A painting robot hangs on a welded frame between two booth columns, and this is the frame's lower beam. It runs 2,720 mm between two end plates. Measure from its middle and its axis, x to the right as seen from the booth. The robot's mounting plate, 436 wide, is welded on 50.8 in front of the axis. Two posts, 101.6 square, stand 50.8 above it at x ±175.

At mid-length it takes 7.8 kN forward or back and 1.1 kN down. On the front it carries a valve at x -431, 16 below the axis, and a paint regulator at x -355, 4 above; on the rear a supply coupling at x -408, on the axis. Each has two M4 screws, 13 above and below its centre. An M5 earth screw sits on the rear at x -530. For milling the finished frame, 16 mm holes must pass from front to back at x ±142, 13.8 below the axis. We need 300 a year.

The beam is pushed sideways much harder than down, but it needs flat faces on three sides for plate, posts and fittings. A square tube gives both: 101.6 mm outside, in S235, which welds easily. It is sawn to 2,720 mm and drilled.

With its ends taken as free to turn, the bending moment at the middle is 7.8 kN x 2.72 m / 4 = 5.3 kN m sideways and 0.75 kN m down. With a wall of 4.76 mm the stress is about 115 MPa, both at the middle and at the weaker section through the 16 mm holes. S235 yields at 235.

The same wall takes the M4 and M5 threads directly, with nearly seven pitches of M4, so the light fittings need no nuts inside a closed tube. The large holes go through both walls, so a bolt can clamp the frame on the mill. Paint follows after welding.

CAD program (CadQuery, mm):

```python
"""Lower rail."""

import cadquery as cq

EARTH_M = 5
CENTRE = [(0, 0)]


def grid(width, height):
    """The corners of a rectangle."""
    return [(i * width / 2, j * height / 2) for i, j in ((1, 1), (-1, 1), (-1, -1), (1, -1))]


def drill(spots, d, depth, x=0, y=0, z=0):
    """A through hole."""
    return cq.Workplane("XZ", origin=(x, y, z)).pushPoints(spots).circle(d / 2).extrude(depth)


TUBE, TUBE_WALL, FRAME_LENGTH, FRAME_HEIGHT = 101.6, 4.76, 2720, 540
FIXTURE_HOLES, FIXTURE_HOLE_D = grid(466, 284), 16  # they go on through the rails, and bolt the welded frame to the mill
VALVE_AT, REGULATOR_AT, FITTING_HOLES = (-431, -16), (-355, 4), [(0, -13), (0, 13)]
COUPLING_X, RAIL_EARTH_X = -408, -530  # behind the lower rail
RAIL_Z = (FRAME_HEIGHT - TUBE) / 2


def fixture_holes(side):
    """Through the rail that lies above (1) or below (-1) the robot."""
    spots = [(x, z - side * RAIL_Z) for z, x in FIXTURE_HOLES if side * z > 0]
    return drill(spots, FIXTURE_HOLE_D, TUBE, y=TUBE / 2)


length = FRAME_LENGTH
bore = TUBE - 2 * TUBE_WALL

tube = (
    cq.Workplane("XY")
    .box(length, TUBE, TUBE)
    .edges("|X")
    .fillet(2 * TUBE_WALL)
    .cut(cq.Workplane("XY").box(length, bore, bore).edges("|X").fillet(TUBE_WALL))
)

# valve and regulator threads
for x, z in (VALVE_AT, REGULATOR_AT):
    tube = tube.cut(drill(FITTING_HOLES, 4, -TUBE_WALL, x, -TUBE / 2, z))

# coupling threads and earth thread
tube = tube.cut(drill(FITTING_HOLES, 4, TUBE_WALL, COUPLING_X, TUBE / 2))
tube = tube.cut(drill(CENTRE, EARTH_M, TUBE_WALL, RAIL_EARTH_X, TUBE / 2))

tube = tube.cut(fixture_holes(-1))

result = tube
```
